A linear actuator on the thigh of a powered leg brace pulls against this bracket, which anchors its rear eye to a flat frame.

Datum: the pin's axis, square to the frame's face; x points along the pull.
- Frame: M5 threads at x = -18 and 8, each 17 mm to either side.
- Actuator eye: a ball 26 mm in diameter, with flats and bush flanges 18.8 mm wide in all. Its middle lies 32 mm from the frame's face. It swings about 5° and must go in from the front, along x. The actuator's body, 50 mm in diameter with a 2 mm chamfer on its rear edge, begins 14 mm in front of the pin.
- Pin: 8 mm, 33 mm long, pushed in from outside.
- A small plate on the outer face locks the pin. It needs two M3 threads at x = -19.3, 6 mm to either side.
- Pull: 1.7 kN, repeated at every step.
- A cover leaves room to x = 14.5 and 23.5 mm to either side.
- Outdoors, with sweat. 40 a year.

The pull acts 32 mm above the frame, so the bracket is a stiff post on a broad foot. At 40 a year I mill it from 7075 plate and anodise it.

The foot is 38 x 46 mm and 7 mm thick. 1,700 N × 32 mm = 54 N m tips it about its front edge. The two rear screws, 32 mm behind that edge, take about 850 N each.

A 19 mm throat, open to the front, lets the eye slide in and leaves 0.2 mm of play. Its rear wall lies 14.5 mm behind the pin, 1.5 mm clear of the ball. Behind it a web of 9.5 x 22 mm carries the 6 mm outer cheek. With half the pull on that cheek, 850 N × 22 mm bends the web to about 56 MPa. The throat's inner corners have a 5 mm radius.

The pin's hole is reamed through both sides before the throat is opened, so that they line up.

The part in build123d (millimetres):

```python
"""Actuator bracket. The fork for the actuator's rear eye. Its pin is on the y axis and its foot at y = 0."""

import math
from build123d import *

LEAD_IN = 0.4
CLEAR = {2.5: 2.9, 3: 3.4, 4: 4.5, 5: 5.5, 6: 6.6}
SMALL_PIN = 8
PANEL_T = 2
ACT_Y = -30
FORK_GAP = 19
BRACKET_FOOT, BRACKET_BACK, BRACKET_FRONT, BRACKET_HALF, BRACKET_R, BRACKET_CHEEK, BRACKET_THROAT = 7, -24, 14, 23, 11, 6, -14.5
BRACKET_H, BRACKET_SCREWS = PANEL_T - ACT_Y + FORK_GAP / 2 + BRACKET_CHEEK, [(x, z) for x in (-18, 8) for z in (-17, 17)]
KEEPER_SCREWS = [(-19.3, s * 6) for s in (-1, 1)]
KEEPER_TAP = 9


def side(y):
    """The plane at y whose normal points away from the wearer; its axes are x and z."""
    return Plane.XZ.offset(-y)


def outline(corners):
    """A polygon of corners (x, y) or (x, y, radius)."""
    with BuildSketch(mode=Mode.PRIVATE) as sketch:
        Polygon(*[c[:2] for c in corners], align=None)
        for x, y, *radius in corners:
            if radius:
                fillet(sketch.vertices().sort_by_distance((x, y, 0))[0], radius[0])
    face = sketch.face()
    return face if face.normal_at().Z > 0 else -face


def belt(circles):
    """The outline of a belt laid anticlockwise round circles (x, y, radius); a negative radius is a hollow."""
    runs = []
    for (x0, y0, r0), (x1, y1, r1) in zip(circles, circles[1:] + circles[:1]):
        heading = math.atan2(y1 - y0, x1 - x0) - math.asin((r1 - r0) / math.hypot(x1 - x0, y1 - y0))
        way, out = Vector(math.cos(heading), math.sin(heading)), Vector(math.sin(heading), -math.cos(heading))
        runs.append((Vector(x0, y0) + out * r0, Vector(x1, y1) + out * r1, way))
    edges = []
    for (start, end, way), (following, _, _) in zip(runs, runs[1:] + runs[:1]):
        edges += [Edge.make_line(start, end), Edge.make_tangent_arc(end, way, following)]
    return Face(Wire(edges))


def chamfered(profile):
    """The points of a turned profile (r, z) or (r, z, chamfer), with the chamfers cut."""
    points = []
    for before, (r, z, *size), after in zip(profile[-1:] + profile, profile, profile[1:] + profile[:1]):
        corner = Vector(r, z)
        points += [corner + (Vector(*p[:2]) - corner).normalized() * size[0] for p in (before, after)] if size else [corner]
    return [(p.X, p.Y) for p in points]


def lathed(profile):
    """Half the section of a turned piece, to revolve about z."""
    return Plane.XZ * outline(chamfered(profile))


OUTWARD = Rot(90, 0, 0)


def outward(y, points):
    """Places at (x, z) points whose own z points away from the wearer."""
    return [Pos(x, y, z) * OUTWARD for x, z in points]


def seat(d, depth, both=False):
    """The room of a reamed seat that runs down from z = 0, with a lead-in at its mouth or at both ends."""
    r, c = d / 2, LEAD_IN
    far = [(r, c - depth), (r + c, -depth)] if both else [(r, -depth)]
    return Solid.revolve(lathed([(0, 0), (r + c, 0), (r, -c), *far, (0, -depth)]), 360, Axis.Z)


middle = ACT_Y - PANEL_T
with BuildPart() as bracket:
    with BuildSketch(side(0)):
        with Locations(((BRACKET_BACK + BRACKET_FRONT) / 2, 0)):
            RectangleRounded(BRACKET_FRONT - BRACKET_BACK, 2 * BRACKET_HALF, 6)
    extrude(amount=BRACKET_FOOT)
    post = belt([(0, 0, BRACKET_R), (BRACKET_BACK + 3, BRACKET_R - 3, 3), (BRACKET_BACK + 3, 3 - BRACKET_R, 3)])
    extrude(side(0) * post, BRACKET_H)
    throat = [(BRACKET_THROAT, middle - FORK_GAP / 2, 5), (2 * BRACKET_R, middle - FORK_GAP / 2), (2 * BRACKET_R, middle + FORK_GAP / 2), (BRACKET_THROAT, middle + FORK_GAP / 2, 5)]
    extrude(outline(throat), BRACKET_R + 1, both=True, mode=Mode.SUBTRACT)
    with Locations(outward(-BRACKET_H, [(0, 0)])):
        add(seat(SMALL_PIN, BRACKET_H), mode=Mode.SUBTRACT)
    with Locations(outward(-BRACKET_H, KEEPER_SCREWS)):
        Hole(1.5, KEEPER_TAP)
    with Locations(outward(0, BRACKET_SCREWS)):
        Hole(CLEAR[5] / 2)

result = bracket.part
```
